The feeding arm stands on a pedestal of 200 x 200 x 6 mm steel tube, which rides on an aluminium slide. Join the two so that the pedestal can be taken off again.

Datum is the tube's axis on the slide's top face. The slide is 25 mm thick and reaches 130 mm to each side of the axis and 135 mm to the front. At the end of travel a sheet enclosure stands 130 mm behind the axis. The tube's outer corners have a 9 mm radius.

When the arm brakes at full stretch, the foot sees a tipping moment of about 750 N m, in any direction since the arm turns all round. Any give here is magnified at the gripper. One a machine, 10 a year.

Because the moment can come from any side, the foot is square and the same all round: 252 x 252 mm in 12 mm S235, laser-cut, with 12 mm corners, welded under the tube and painted with it. It stays at least 4 mm inside the slide's edges and the enclosure.

Four M10 screws stand on a 222 mm square, at the corners, where they have the longest lever and a key has room. An M10 head there is 11 mm clear of the tube's rounded corner. Tipping over a corner is the worst case: it pulls one screw with 750 / 0.314 = 2,390 N, far below what a tightened M10 clamps with, so the joint does not open.

Each screw sits only 11 mm outside the line of the tube walls, so the plate hardly bends. The M10 x 35 screws leave 23 mm in the slide, more than two diameters, which suits threads in aluminium.

CAD program (build123d, mm):

```python
"""Pedestal foot. The tube's axis is x = y = 0; z counts from the floor, so the slide's top face lies at z = 180."""

from collections import namedtuple
from build123d import *

PLATE = 12
SLIDE_Z = (155, 180)
CLEARANCE = {3: 3.4, 4: 4.5, 5: 5.5, 6: 6.6, 8: 9, 10: 11, 12: 13.5, 16: 17.5}
CAP_HEAD = {3: 5.5, 4: 7, 5: 8.5, 6: 10, 8: 13, 10: 16, 16: 24}
WAYS = {sign + axis: Vector(*(int(sign + "1") * (axis == a) for a in "XYZ")) for sign in "+-" for axis in "XYZ"}
HANGING = (Align.CENTER, Align.CENTER, Align.MAX)
CUT = Mode.SUBTRACT
Screws = namedtuple("Screws", "kind m length grip spots")  # spots: where the heads bear; grip: from there to the thread


def frame(origin, z, x=None, y=None):
    """A place given by its origin, its z and its x or y."""
    x_dir = WAYS[x] if x else WAYS[y].cross(WAYS[z]) if y else WAYS["+Y" if "X" in z else "+X"]
    return Plane(origin, x_dir, WAYS[z]).location


def spots(side, level, points):
    """Places on the face at `level` that looks toward `side`; the points give the other two coordinates."""
    k = "XYZ".index(side[1])
    return [frame((*p[:k], level, *p[k:]), side) for p in points]


def half(size):
    return -size, size


def grid(us, vs):
    return [(u, v) for u in us for v in vs]


def outline(points, plane=Plane.XY):
    """A closed sketch; a third number rounds that corner."""
    with BuildSketch(plane) as sketch:
        Polygon(*[p[:2] for p in points], align=None)
        for u, v, radius in (p for p in points if len(p) > 2):
            fillet(sketch.vertices().sort_by_distance((u, v, 0))[0], radius)
    return sketch.sketch


def corners(u, v, radius=None):
    return [(*p, radius) if radius else p for p in ((u[0], v[0]), (u[1], v[0]), (u[1], v[1]), (u[0], v[1]))]


def prism(axis, span, points, mode=Mode.ADD):
    """An outline in the other two coordinates, extruded along `axis`."""
    plane = {"X": Plane.YZ.offset(span[0]), "Y": Plane.XZ.offset(-span[0]), "Z": Plane.XY.offset(span[0])}[axis]
    extrude(outline(points, plane), span[1] - span[0], dir=WAYS["+" + axis], mode=mode)


def bore(places, d, start, end):
    """Holes from `start` to `end` below each place."""
    with Locations(*[place * Pos(0, 0, -start) for place in places]):
        Cylinder(d / 2, end - start, align=HANGING, mode=CUT)


def clear(screws, above=0):
    """Clearance holes, with their countersinks, or counterbores that reach `above` the heads' seats."""
    m = screws.m
    bore(screws.spots, CLEARANCE[m], -above, screws.grip)
    if screws.kind == "Countersunk screw":
        with Locations(*[spot * Pos(0, 0, above) for spot in screws.spots]):
            Cone(m / 2, 1.12 * m + above, 0.62 * m + above, align=HANGING, mode=CUT)
    elif above:
        bore(screws.spots, CAP_HEAD[m] + 1.5, -above, 0)


def cap_screws(m, length, grip, places):
    return Screws("Cap screw", m, length, grip, places)


PEDESTAL_SCREWS = cap_screws(10, 35, PLATE, spots("+Z", SLIDE_Z[1] + PLATE, grid(half(111), half(111))))

with BuildPart() as foot:
    prism("Z", (SLIDE_Z[1], SLIDE_Z[1] + PLATE), corners(half(126), half(126), 12))
    clear(PEDESTAL_SCREWS)

result = foot.part
```
